The shoulder of a wooden walking horse rocks through about 72° on a fixed 3.98 mm axle, 40 times a minute, pushed by a rod and moving a lever, with up to 10 N at each. Seen from outside, with the axle as datum and x toward the rod's pin, the 3 mm steel pins stand at (26.5, 0) for the rod and (4.5, -21.5) for the lever. Heights count from the axle bush's flange: a link on the axle and the rod both start at 6.8 mm and the lever at 11.0; the pins are 10 and 14 mm long under outer heads at 10.5 and 14.7, and each has a screw head 4 mm across and 0.5 thick on its inner end. 600 a year, indoors, with no loose washers.

Three pivots at different heights call for one plate with its own spacers, so it is routed in beech from a planed board. The plate is 6 mm thick to hold the pins upright. Pads of 0.6 mm at the axle and the rod pin fill the room up to the next links, with 0.1 mm of play. A boss 4.8 mm high and 7.5 across reaches out to the lever and supports its pin nearly to the load.

The axle's hole is 4.1 mm, to run. The other two are 3.02, so that the pins slip in without splitting the wood.

The pins come in whole millimetres, so recesses of 0.4 and 0.6 mm in the back take up the difference and let each screw seat on its pin.

The outline is a triangle with strongly bulged sides and 10 mm eyes, which reads as a round shoulder. Its edges are rounded to 1 mm.

The part in OpenSCAD (millimetres):

```openscad
// Near shoulder disc. The axle is the origin and z points outward; the back is z = 0, at a height of 0.1 mm from the bush's flange.

$fn = 96;
eps = 0.01;

BODY_GAP = 20;
PLATE_T = 5;
EDGE_R = 1;
LINK_T = 3.5;
EYE_D = 10;
BLEND_R = 1.6;
LAYER = 4.2;
// discs and arches, the first layer, are thicker to seat the long pins, and stand clear of the plate
DISC_T = 6;
PLATE_GAP = 1.7;
// the links carry their own spacers: a pad toward the next layer, a boss across an empty one
PAD_D = 6.8;
BOSS_D = 7.5;
PIN_D = 3;
STOUT_D = 4;
// at each spacer and under the head
FLOAT = 0.1;
HEAD_FLOAT = 0.2;
LEAD_IN = 0.3;
// a pin slips into the innermost link and runs in the others, all reamed
SNUG = 0.02;
FREE = 0.1;
KEEPER_HEAD_D = 4;
SINK_PLAY = 0.2;

disc_middle = [4.5, -21.5];
disc_length = 26.5;
disc_bows = [9.5, 10.5, 8.5];
rod_layer = 2;
BODY_HALF = BODY_GAP / 2 + PLATE_T;

// How far a layer's outer face lies from the middle plane.
function layer_face(layer) = BODY_HALF + PLATE_GAP + DISC_T + (layer - 1) * LAYER;
function layer_back(layer) = layer_face(layer) - (layer == 1 ? DISC_T : LINK_T);
function spacer_between(inner, outer) = layer_back(outer) - layer_face(inner) - FLOAT;

// From under a pin's head to the back of the innermost piece.
function grip(inner, outer) = layer_face(outer) + HEAD_FLOAT - layer_back(inner);

// The innermost eye on a thin pin: [d, spacer, sink]. These pins come in whole millimetres,
// and the screw's head is sunk by the rest.
function seat(inner, outer) =
    [PIN_D + SNUG, spacer_between(inner, outer), grip(inner, outer) % 1];

PAD = spacer_between(1, 2);

pins = [[0, 0], [disc_length, 0], disc_middle];
eyes = [[STOUT_D + FREE, PAD, undef], seat(1, rod_layer), seat(1, 3)];

function polar(r, a) = r * [cos(a), sin(a)];
function heading(a, b) = atan2(b[1] - a[1], b[0] - a[0]);
function turn(a) = a - 360 * floor(a / 360);

// The bowed side from pin k to the next one.
function bow_r(k) =
    let (half = norm(pins[(k + 1) % 3] - pins[k]) / 2, s = disc_bows[k])
    (half * half + s * s) / (2 * s);
function bow_centre(k) =
    let (a = pins[k], b = pins[(k + 1) % 3], d = (b - a) / norm(b - a))
    (a + b) / 2 + [-d[1], d[0]] * (disc_bows[k] - bow_r(k));

// Directions from the pins to the centres of the blends at both ends of a bow.
blend_reach = EYE_D / 2 + BLEND_R;
function blend_angle(k) =
    let (r = bow_r(k))
    acos((pow(blend_reach, 2) + r * r - pow(r + BLEND_R, 2)) / (2 * blend_reach * r));
function leave(k) = heading(pins[k], bow_centre(k)) + blend_angle(k);
function arrive(k) = heading(pins[(k + 1) % 3], bow_centre(k)) - blend_angle(k);

// Arcs are [centre, radius, start, sweep]; the outline runs clockwise, so inside corners sweep positively.
function side_arcs(k) =
    let (
        next = (k + 1) % 3,
        c = bow_centre(k),
        from = arrive((k + 2) % 3),
        out = leave(k),
        in = arrive(k),
        b1 = pins[k] + polar(blend_reach, out),
        b2 = pins[next] + polar(blend_reach, in)
    )
    [
        [pins[k], EYE_D / 2, from, -turn(from - out)],
        [b1, BLEND_R, out + 180, turn(heading(b1, c) - out - 180)],
        [c, bow_r(k), heading(c, b1), -turn(heading(c, b1) - heading(c, b2))],
        [b2, BLEND_R, heading(b2, c), turn(in + 180 - heading(b2, c))]
    ];

arcs = [for (k = [0:2]) each side_arcs(k)];

// The outline with its inside corners rounded, drawn in by inset.
function outline(inset) = [
    for (arc = arcs)
        let (
            n = ceil($fn * abs(arc[3]) / 360),
            r = arc[1] + (arc[3] > 0 ? inset : -inset)
        )
        for (i = [0:n - 1]) arc[0] + polar(r, arc[2] + arc[3] * i / n)
];

// The outline as a board with rounded edges.
module board(thickness) {
    edge_step = 15;
    levels = [
        for (a = [0:edge_step:90])
            [EDGE_R * (1 - sin(a)), EDGE_R * (1 - cos(a))],
        for (a = [90:-edge_step:0])
            [EDGE_R * (1 - sin(a)), thickness - EDGE_R * (1 - cos(a))]
    ];
    n = len(outline(0));
    last = len(levels) - 1;
    polyhedron(
        points = [
            for (level = levels)
                for (p = outline(level[0])) [p[0], p[1], level[1]]
        ],
        faces = [
            [for (i = [n - 1:-1:0]) i],
            for (j = [0:last - 1])
                for (i = [0:n - 1])
                    let (next = (i + 1) % n)
                    [j * n + i, j * n + next, (j + 1) * n + next, (j + 1) * n + i],
            [for (i = [0:n - 1]) last * n + i]
        ],
        convexity = 4
    );
}

// Widens a hole of diameter d toward its mouth at z = 0, from below.
module lead_in(d) {
    translate([0, 0, -LEAD_IN - eps])
        cylinder(h = LEAD_IN + 2 * eps, r1 = d / 2 - eps, r2 = d / 2 + LEAD_IN + eps);
}

module spacer(height, thickness) {
    translate([0, 0, thickness - eps])
        cylinder(h = height + eps, d = height > LAYER ? BOSS_D : PAD_D);
}

module pin_hole(eye, thickness) {
    d = eye[0];
    top = thickness + eye[1];
    sink = eye[2];

    translate([0, 0, -1])
        cylinder(h = top + 2, d = d);
    translate([0, 0, top])
        lead_in(d);
    if (is_undef(sink))
        mirror([0, 0, 1])
            lead_in(d);
    else
        translate([0, 0, -eps])
            cylinder(h = sink + eps, d = KEEPER_HEAD_D + SINK_PLAY);
}

// A piece cut from a planed board: rounded edges, pin holes with their spacers and lead-ins.
difference() {
    union() {
        board(DISC_T);
        for (k = [0:2])
            translate(pins[k])
                spacer(eyes[k][1], DISC_T);
    }
    for (k = [0:2])
        translate(pins[k])
            pin_hole(eyes[k], DISC_T);
}
```
